Between two full-width supports of a stamping tool the shoe would span 701 mm under a 600 kN perforating station, so three props a year in each of four tools, 12 in all, must break that span. They fill the 90 mm between shoe and clamping plate, and M20 screws pass through them at x = 404 mm, y = ±240 and ±503, and at x = 535, y = −132.5 and 130.5, measured from the tool's centre. Slugs fall from 10 mm holes centred within x 286 to 464 and y ±189, through a window in the plate that covers x 260 to 500 and y ±205; the plate ends at y = ±535.

The props must stand under the load yet out of the falling slugs. Each is a block of S235 flat bar, 60 x 325 mm and 90 mm high, sawn, faced, drilled and painted.

The length comes from the places at x = 404. From the plate's edge at y = 535 the block reaches in to y = 210. That is 5 mm short of the window, so its whole foot is supported, and 16 mm clear of the nearest slug hole. The third block stands across the centre line at x = 535, 5 mm beyond the window.

In all three places the screws are 263 mm apart, so one piece with two 22 mm holes serves them all; on one side it is turned half round.

If one block took the full 600 kN, the stress would be 600,000 / 18,700 mm² = 32 MPa, which mild steel carries easily. The blocks are ground to height with the tool's other supports, so that they share the load.

The model, in build123d:

```python
"""Short riser. Origin in the middle of its foot, its length along y.

From the tool's centre, the origin stands at x = 404, y = 372.5; at x = 404, y = -372.5,
turned half round; and at x = 535, y = 0.
"""

from collections import namedtuple
from build123d import *

Metric = namedtuple("Metric", "pitch clear cbore head key")
M = {4: Metric(0.7, 4.5, 8, 7, 3), 6: Metric(1, 6.6, 11, 10, 5), 8: Metric(1.25, 9, 15, 13, 6),
     10: Metric(1.5, 11, 18, 16, 8), 12: Metric(1.75, 13.5, 20, 18, 10), 16: Metric(2, 17.5, 26, 24, 14),
     20: Metric(2.5, 22, 33, 30, 17), 24: Metric(3, 26, 40, 36, 19), 36: Metric(4, 39, 58, 54, 27)}
RISER_H = 90
SHOE_T = 90
MILL_R = 10
PLATE_W = 1070
RISER_W = 60
RISER_SCREW_Y = 503
SHORT_RISER_L = 325
SHORT_RISER_HOLES = (240, RISER_SCREW_Y)
SHORT_RISER_Y = (PLATE_W - SHORT_RISER_L) / 2
GUTTER_DEPTH = 3
GUTTER_R = 2.5
Holes = namedtuple("Holes", "places d depth cbore tap fit below", defaults=(None, None, False, False, False))
SHORT_HOLES = [Holes([(0, y - SHORT_RISER_Y) for y in SHORT_RISER_HOLES], M[20].clear)]
UP = (Align.CENTER, Align.CENTER, Align.MIN)
FLIPPED = (180, 0, 0)


def tapped(size, depth, pitch=None):
    """Threads at the current places; a blind one is drilled three pitches deeper."""
    pitch = pitch or M[size].pitch
    Hole(size / 2, depth)
    if depth:
        Hole((size - pitch) / 2, depth + 3 * pitch)


def drill(table, top):
    """Cuts a hole table into a plate that lies between z = 0 and top."""
    for row in table:
        with Locations(*[Location((x, y, 0), FLIPPED) if row.below else (x, y, top) for x, y in row.places]):
            if row.cbore:
                CounterBoreHole(row.d / 2, row.cbore[0] / 2, row.cbore[1], row.depth or top)
            if row.tap:
                tapped(row.d, row.depth)
            elif not row.cbore:
                Hole(row.d / 2, row.depth or top)


def pocket(bay, floor=0, x0=0, radius=MILL_R):
    """Mills the rectangle (x from, x to, y from, y to) down to a floor."""
    left, right, near, far = bay
    with BuildSketch(Plane.XY.offset(floor)) as outline:
        with Locations(((left + right) / 2 - x0, (near + far) / 2)):
            RectangleRounded(right - left, far - near, radius)
    extrude(outline.sketch, 2 * SHOE_T, mode=Mode.SUBTRACT)


length = SHORT_RISER_L
holes = SHORT_HOLES
gutters = []

with BuildPart() as piece:
    Box(RISER_W, length, RISER_H, align=UP)
    for bay in gutters:
        pocket(bay, RISER_H - GUTTER_DEPTH, radius=GUTTER_R)
    drill(holes, RISER_H)

result = piece.part
```
